Two equal halves form the upright wall of a chocolate vessel. Warm water stands behind it, and soft scrapers sweep its inner face.

Heights are from the lower edge.

- Inside radius 574 mm, flush with the dished bottom that it is welded to.
- Outside radius 577 mm where a ring, 967 to 973 mm up, closes the water space.
- The top edge stands 11 mm above that ring and carries an edge seal made for 3 mm sheet.
- Three hoops, 40 mm high, are welded outside with their lower edges at 105, 405 and 705 mm.
- Water pressure outside up to 0.2 bar, also with the vessel empty.
- Up to 5 kW passes through the wall into the chocolate at about 45 °C.
- Food contact, ground smooth.
- 240 halves a year.

An empty vessel with a full jacket is the worst case, because the water then tries to buckle the wall inward. For 3 mm steel and the 260 mm bay between hoops, the ideal buckling pressure is 0.92 E (t/R)^2.5 / (L/R), nearly 8 bar. That leaves ample room for seams and imperfect roundness at 0.2 bar.

The 3 mm also suits the ring and the edge seal, and costs little heat: 5 kW over 3.5 m² drops about 0.3 °C across the steel.

304 stainless is safe with food and can be polished. Each half is laser cut as a plain rectangle, 984 mm high, and rolled through 180°. It has no ports, so between its lower and upper edges the scrapers meet only two vertical seams, which are ground flush. The height puts the top edge 11 mm above the ring.

CAD program (FreeCAD, mm):

```python
"""Inner shell."""

import FreeCAD as App
import Part
from FreeCAD import Vector

SHELL_R = 610
WALL = 3
RING_W = 30
JACKET_R = SHELL_R - WALL
VESSEL_R = JACKET_R - RING_W - WALL
DISH_Z = 495
DISH_H = 100
MOUTH_Z = 1579
VESSEL_H = MOUTH_Z - DISH_Z - DISH_H

r = VESSEL_R
height = VESSEL_H

profile = Part.Wire([
    Part.Arc(Vector(r + WALL, 0, 0), Vector(0, r + WALL, 0), Vector(-r - WALL, 0, 0)).toShape(),
    Part.LineSegment(Vector(-r - WALL, 0, 0), Vector(-r, 0, 0)).toShape(),
    Part.Arc(Vector(-r, 0, 0), Vector(0, r, 0), Vector(r, 0, 0)).toShape(),
    Part.LineSegment(Vector(r, 0, 0), Vector(r + WALL, 0, 0)).toShape(),
])
shell = Part.Face(profile).extrude(Vector(0, 0, height))

result = shell
Part.show(result)
```
